The lid of a small robot joint sits on a slanted rim, and the seal between them is to be designed.

- The housing is a barrel 76 mm across, cut at 23°. In the plane of the cut its edge is an oval of 82.6 × 76 mm. Only at the high side, the blend to the housing's side port carries the edge up to 1.5 mm further out.
- Inside that edge stands a low wall that centres the lid: an oval of 78.2 × 72 mm, its centre 0.57 mm toward the high side.
- The lid stops 1.35 mm above the rim, on posts of its own, held by three small screws. It is thin plastic and must not bow.
- The seal may show at most 1.5 mm beyond the barrel.
- IP54 against dust and coolant mist.
- The lid comes off for repairs, and the seal should stay with the housing.
- 4,500 a year.

A thin lid on three screws can't press hard, so the seal must be soft: closed-cell nitrile foam, 2 mm thick. Nitrile bears the oil that most coolants carry; EPDM foam is as soft, but would swell in it. The posts stop the lid at 1.35 mm, which squeezes the foam by a third however hard the screws are turned.

It is flat, so a steel-rule die cuts it from sheet. It lies in the slanted plane, and so it is an oval, 84.3 × 77.6 mm.

The hole follows the housing's inner wall with 0.05 mm of play and is set off by the same 0.57 mm. The wall thus places the gasket and backs it when it is squeezed. The band is 2.4 mm wide at its narrowest, on the high side.

Outside it stands 0.8 mm beyond the barrel, so the barrel's whole edge is covered even if it is laid a little askew. At the high side, where the blend widens the rim, a strip of up to 0.6 mm stays bare outside the seal, which does no harm. Adhesive on one face keeps it on the housing.

The model, in build123d:

```python
"""Small lid gasket, of closed-cell nitrile foam: EPDM would swell in the coolant's oil."""

import math
from types import SimpleNamespace
from build123d import *

WRIST_LENGTH = 94.65
TOOL_LENGTH = 82.3
SLIDE_PLAY = 0.05
LEAD_IN = 0.5
WASHER_T = 0.5
TOOL_H = 35
SHEET_T = 2
BOARD_T = 1.6
GASKET_T = 2
GASKET_SQUEEZED = 1.35
LOW_POST = 12
LID_POST = 36
STAR_Z = 3.5
SHIM_T = 1
STAR_SPRING_FITTED = 6.6
STAR_CORD = 1
BOARD_Z = LOW_POST + SHEET_T + WASHER_T
BOARD_TOP = BOARD_Z + BOARD_T
SENSOR_H = 0.9
SENSOR_GAP = 0.4
CODE_T = 1.5
DISC_SHIM = 0.5
DISC_Z = BOARD_Z - SENSOR_H - SENSOR_GAP - CODE_T
TUBE_BEARING_Z = BOARD_TOP + 8
TUBE_BEARING_W, TUBE_BEARING_SECTION, TUBE_BEARING_RING, CUP_WALL = 4, 3, 0.9, 1.5
EDGE_EYE_R = 5.3
CABLE_TUBE_WALL = 1
MOUTH_H = 2
SHAFT_GAP = 0.75
HOUSING_WALL = 3.5
SLEEVE_WALL = 3.5
END_PLATE_LIP = 1.2
PORT_STEP = 0.5
RING_T = 1
UPSTAND_T = 1.5


def joint_size(**sizes):
    """One size of joint, with what follows from its sizes. z runs from the output face to the lid, x toward the side port."""
    j = SimpleNamespace(**sizes)
    j.port_r, j.flange_r, j.inner_r = j.r - PORT_STEP, j.r - PORT_STEP / 2, j.r - HOUSING_WALL
    j.ring_seat_r, j.board_r, j.sleeve_r = j.r - 2 * RING_T, j.inner_r - 0.7, j.stator_r + SLEEVE_WALL
    j.shaft_r, j.bearing_r, j.bearing_w = j.bearing[0] / 2, j.bearing[1] / 2, j.bearing[2]
    j.seat_r, j.front_z, j.rear_z = j.bearing_r - j.seat_press, j.hub_z - j.bearing_w, j.shoulder_z - j.bearing_w
    j.plate_z = (j.rear_z - 2 * j.snap_t - LEAD_IN, j.shoulder_z + END_PLATE_LIP)
    j.stack_z = (j.stator_z[0] + j.end_turn, j.stator_z[1] - j.end_turn)
    j.passage_r, j.tube_z = j.tube_r - CABLE_TUBE_WALL, (MOUTH_H - j.nose, j.deck_z + TUBE_BEARING_Z + TUBE_BEARING_W + LEAD_IN)
    j.tube_bearing = (2 * j.tube_r, 2 * (j.tube_r + TUBE_BEARING_SECTION), TUBE_BEARING_W, 2 * (j.tube_r + TUBE_BEARING_RING))
    j.cup_r, j.upstand_r = j.tube_bearing[1] / 2 + CUP_WALL, j.inner_r + UPSTAND_T
    j.shaft_bore, j.shaft_end_z = 2 * (j.tube_r + SHAFT_GAP), j.deck_z + DISC_Z - DISC_SHIM
    j.spring_z = j.deck_z + STAR_Z - STAR_SPRING_FITTED
    j.clip_z = (j.spring_z - SHIM_T - j.clip_t, j.deck_z + STAR_Z + SHEET_T + SHIM_T)
    j.star_ring, j.star_ring_z = (j.bearing[0] - 1.5 * STAR_CORD, STAR_CORD), j.deck_z + STAR_Z + SHEET_T / 2
    j.grommet_at, j.lid_seat = (j.board_r - EDGE_EYE_R, j.plug_way), j.deck_z + LID_POST
    j.port = Pos(j.port_x, 0, j.axis_z) * Rot(0, 90, 0)
    j.rim = Pos(0, 0, j.rim_z) * Rot(0, -j.slant, 0)
    return j


SMALL = joint_size(
    name="Small", r=38, axis_z=TOOL_LENGTH - TOOL_H, port_x=WRIST_LENGTH - TOOL_LENGTH + TOOL_H, blend=9,
    flange_t=2.5, face_z=7.4, rim_z=72.3, slant=23, lid_z=103, lid_tilt=2, posts=(60, 180, 300), post_r=30.2, post_screw=2.5,
    lid_rows=[(0, 38.8), (0.2, 38.25), (0.4, 37.6), (0.7, 36), (0.87, 33.8), (0.96, 31), (1, 27)],
    screw=3, seam_r=32, seam_angles=[a + 22.5 for a in range(0, 360, 45)],
    twist=13, keyhole=6.8, seam_screw=8, seam_dowel=2.5, dowel_at=(34, 46), pilot_r=27, pilot_h=2.5, port_ring=11,
    nose=8.5, hub_z=4, hub_r=27, head_z=1, counterbore=6, flange_screw=14, gear_screw=25, screws=8,
    gear=14, gear_r=35, ring_r=25, ring_bolt_r=22, ring_bolts=8, ring_z=10, gear_z=27.5, brim_t=2.4, shoulder_z=30,
    spline_r=17.8, spline_t=0.6, roller=2.8, seal_w=3.5, o_ring=(37, 1), brim_ring=(56, 1), brim_groove=(1.5, 0.75), cam_seat_r=9.5,
    bearing_name=6803, bearing=(17, 26, 5, 19.9), seat_press=0.005, bearing_waves=3, snap_r=13.5, snap_w=1.75, snap_t=1.2, tube_r=6, tube_press=0.015,
    clip_t=1, groove_r=8.1, shim_r=12, spring_strip=0.3, spring_load=80, code_r=15, sensor_r=11.25,
    stator_r=23.5, stator_bore_r=14, stator_z=(31.8, 53.5), end_turn=4, trough_z=41, deck_z=58, deck_t=3,
    board_posts=(45, 165, 315), post_flats=4.5, spot_d=6, lugs=(36, 38, 36),
    support=(315, 45), branch_r=30.2, eye_slot=90, star_hub_r=13, star_arm=(10, 3), star_fillet=6, star_catch=1.5, pin_rib=11,
    brake_at=(28.5, 120), lead_at=(30, 240), plug_way=0, coil_lead=225,
    plugs={"J1": (2.8, 22, 0, "Nano-Fit 2x2"), "J2": (20.3, 6.5, 90, "Nano-Fit 2x2"), "J3": (2, 29.2, 0, "DF13 3"), "J4": (19.5, -2.5, 90, "DF13 3"),
           "J5": (0.5, -26, 0, "Nano-Fit 3"), "J7": (-4.5, 26, 90, "DF13 4")},
    motor_wire="AWG24 silicone", motor_amps=2, lead_hold_r=32.7, lead_to_hold=20, fuses=dict(J1=6, J7=1), wire_turn=15.5,
    free=dict(J1=30, J2=20, J3=42, J4=18, J5=49, J6=15, J7=39),
    rated=11, peak=28, motor="48 V, 0.25 N m rated, 0.45 N m peak, 0.125 N m/A",
    grams=dict(outer=175, inner=85, ring=40, flexspline=50, generator=32, seal=3, stator=170, rotor=48))
CUT = Mode.SUBTRACT


def upstand_outline(j, beyond=0):
    """In the rim's plane: the lid's mouth, seen square to the rim."""
    slant = math.radians(j.slant)
    with BuildSketch() as outline:
        with Locations((GASKET_SQUEEZED * math.tan(slant), 0)):
            Ellipse(j.upstand_r / math.cos(slant) + beyond, j.upstand_r + beyond)
    return outline.sketch


j = SMALL

stretch = 1 / math.cos(math.radians(j.slant))
with BuildPart() as gasket:
    with BuildSketch():
        Ellipse((j.r + 0.8) * stretch, j.r + 0.8)
        add(upstand_outline(j, SLIDE_PLAY), mode=CUT)
    extrude(amount=GASKET_T)

result = gasket.part
```
